A status lamp on the front of a server power supply must be held in a 4.6 mm hole in 0.8 mm sheet, and show from the hot aisle. The lamp is a 3 mm LED with a 3.8 mm flange, 5.2 mm long overall, and is pushed in from behind after the holder is in place. No tools or loose fasteners are allowed, the air reaches 70 °C, and 100,000 holders are needed a year.

Because the lamp goes in last, it can lock its own holder. The part is a soft grommet moulded in TPE. A bead of 5.2 squeezes through the 4.6 hole and opens behind the sheet. The lamp then fills the bore, and the bead can no longer fold inward.

The bore is 2.7, so it grips the 3 mm lamp by 0.15 all round. The neck is 0.8 long, like the sheet, and the wall there is 0.95. In front, a bezel 6.2 across and 0.9 high covers the hole's edge. The holder ends 2.9 behind the panel's face, where the LED's flange stops against it, and the lamp's dome then stands just proud of the bezel.

Behind the bead the outside tapers to 4.2, which leads it into the hole. The mould parts under the bezel, and the soft bead is stripped off without slides.

The model, in CadQuery:

```python
"""Lamp holder. A grommet: its bead snaps behind the panel and its bore grips the lamp."""

import cadquery as cq

T = 0.8
LAMP_GRIP = 2.7
LAMP_HOLE = 4.6
BEZEL_D = 6.2
BEZEL_H = 0.9
HOLDER_L = 2.9

neck = LAMP_HOLE / 2

result = (
    cq.Workplane("XZ")
    .polyline([
        (LAMP_GRIP / 2, BEZEL_H),
        (BEZEL_D / 2 - 0.1, BEZEL_H),
        (BEZEL_D / 2, 0),
        (neck, 0),
        (neck, -T),
        (neck + 0.3, -T - 0.3),
        (neck - 0.2, -HOLDER_L),
        (LAMP_GRIP / 2, -HOLDER_L),
    ])
    .close()
    .revolve(360, (0, 0, 0), (0, 1, 0))
    .faces(">Z")
    .edges(cq.selectors.RadiusNthSelector(-1))
    .fillet(0.6)
)
```
